It joins a drone's landing strut to the 2 mm plate above. Datum: where the strut's axis meets the plate's underside; x outboard, y along the skid.

- Strut: carbon tube, 13.95 mm outside, 12 mm bore, splayed 21° outboard. It ends 15.6 mm short of the datum and has a 3.1 mm cross hole in y, 16 mm from that end.
- The strut's leads pass up through a 14 mm hole at the datum.
- M3 threads above the plate at x 16 and 32, y ±13.5; M3 clearance holes in it at x -14, y ±13.5.
- A shell 20 to 21.6 mm below the plate has an opening from x -14 to 34, y ±12. It is fitted afterwards, from below.
- Loads at the skid, 117 mm outboard and 304 mm down: 164 N upward, or 109 N upward applied 200 mm fore or aft.
- The strut must be replaceable. 80 a year.

A landing tries to lever the socket off the plate, so it gets a wide flange and a deep grip. I mill it from 6061-T6 bar.

The flange is 58 x 35 mm and 5 mm thick. Under 164 N it tips about its outer edge with 164 x 79 mm = 13.0 N m. The two inner screws, 52 mm from that edge, then carry about 100 N each. A corner landing pulls one of them with roughly 280 N.

The stem is 20 mm wide, which leaves 2 mm each side in the shell's opening. Its bore holds 42 mm of strut against a shoulder, and a 12 mm hole carries the leads on. A saw slit and an M4 bolt pinch the strut, and an M3 screw locates it. The bolt runs 10.5 mm from the strut's axis, so it passes beside the tube and needs no hole in it. Undoing both screws frees the strut.

The model, in CadQuery:

```python
"""Leg socket."""

import math
import cadquery as cq

CLEAR = {2.5: 2.9, 3: 3.4, 4: 4.5}
LEAD_IN = 0.4


def corners(x, y):
    return [(x, y), (-x, y), (-x, -y), (x, -y)]


FOOT_H = 5
SLAB_T, WALL_H = 10, 80
FLOOR_TOP = FOOT_H + SLAB_T
DECK_UNDER = FLOOR_TOP + WALL_H
DECK_TOP = DECK_UNDER + SLAB_T
LOWER_Z = 422
CLAMP_R = 162
CLAMP_SIZE = (28, 35)
CLAMP_HOLES = corners(8, 13.5)
CLAMP_SLIT = 1.5
LEG_D = 14
SPLAY = 21
LEG_TOP_X = 138
FOAM_D = 26
SKID_Z = DECK_TOP + FOAM_D / 2
LEG_REACH = (LOWER_Z - SKID_Z) / math.cos(math.radians(SPLAY))
STRUT_START, STRUT_LENGTH, STRUT_SCREW = 28, 282, 294
SOCKET_START, SOCKET_W, SOCKET_FLANGE, SOCKET_T, SOCKET_BLEND, SOCKET_WIRE_HOLE = 268, 20, (-20, 38), 5, 5.5, 12
SOCKET_TAPS = [(-14, -13.5), (-14, 13.5)]
SOCKET_LUG, SOCKET_BOLT, SOCKET_SAW, SOCKET_SAW_X = 17, (-10.5, SOCKET_START + 8), 63, -31  # the pinch bolt passes beside the strut
SOCKET_HOLES = [(CLAMP_R + x - LEG_TOP_X, y) for x, y in CLAMP_HOLES]


def through_holes(spots, d, depth):
    return cq.Workplane("XY").pushPoints(spots).circle(d / 2).extrude(-depth)


def socket_body():
    lean = math.radians(SPLAY)
    end = cq.Vector(math.sin(lean), -math.cos(lean)) * (LEG_REACH - SOCKET_START)
    across = cq.Vector(math.cos(lean), math.sin(lean))
    roots = [(SOCKET_T * math.tan(lean) + s * SOCKET_W / 2 / math.cos(lean), -SOCKET_T) for s in (-1, 1)]
    inner, outer = SOCKET_FLANGE
    lug = (end - across * SOCKET_LUG).toTuple()[:2]
    back = (end + across * (SOCKET_W / 2)).toTuple()[:2]
    near_root = [cq.selectors.NearestToPointSelector((x, 0, z)) for x, z in roots]
    return (
        cq.Workplane("XZ")
        .polyline([(inner, 0), (inner, -SOCKET_T), roots[0], lug, back, roots[1], (outer, -SOCKET_T), (outer, 0)])
        .close()
        .extrude(SOCKET_W / 2, both=True)
        .edges("|Y")
        .edges(near_root[0] + near_root[1])
        .fillet(SOCKET_BLEND)
    )


def strut_plane():
    """The strut's frame, seen from the socket: x across the strut, y along it."""
    lean = math.radians(SPLAY)
    return cq.Plane(
        origin=(LEG_REACH * math.sin(lean), 0, -LEG_REACH * math.cos(lean)),
        xDir=(math.cos(lean), 0, math.sin(lean)),
        normal=(0, -1, 0),
    )


flange = cq.Workplane("XY").box(
    SOCKET_FLANGE[1] - SOCKET_FLANGE[0], CLAMP_SIZE[1], SOCKET_T, centered=(False, True, False)
).translate((SOCKET_FLANGE[0], 0, -SOCKET_T))

bore_end = STRUT_START + STRUT_LENGTH
bore = (
    cq.Workplane(strut_plane())
    .polyline([
        (0, SOCKET_START),
        (LEG_D / 2 + LEAD_IN, SOCKET_START),
        (LEG_D / 2, SOCKET_START + LEAD_IN),
        (LEG_D / 2, bore_end),
        (SOCKET_WIRE_HOLE / 2, bore_end),
        (SOCKET_WIRE_HOLE / 2, SOCKET_START + 70),
        (0, SOCKET_START + 70),
    ])
    .close()
    .revolve(360, (0, 0, 0), (0, 1, 0))
)
bolt = cq.Workplane(strut_plane()).moveTo(*SOCKET_BOLT).circle(CLEAR[4] / 2).extrude(SOCKET_W, both=True)
saw = (
    cq.Workplane(strut_plane())
    .moveTo(SOCKET_SAW_X, SOCKET_BOLT[1])
    .circle(SOCKET_SAW / 2)
    .extrude(CLAMP_SLIT / 2, both=True)
)
screw = cq.Workplane(strut_plane()).moveTo(0, STRUT_SCREW).circle(3 / 2).extrude(-SOCKET_W)

result = (
    socket_body()
    .union(flange)
    .cut(bore)
    .cut(bolt)
    .cut(saw)
    .cut(screw)
    .cut(through_holes(SOCKET_HOLES, CLEAR[3], SOCKET_T))
    .cut(through_holes(SOCKET_TAPS, 3, SOCKET_T))
)
```
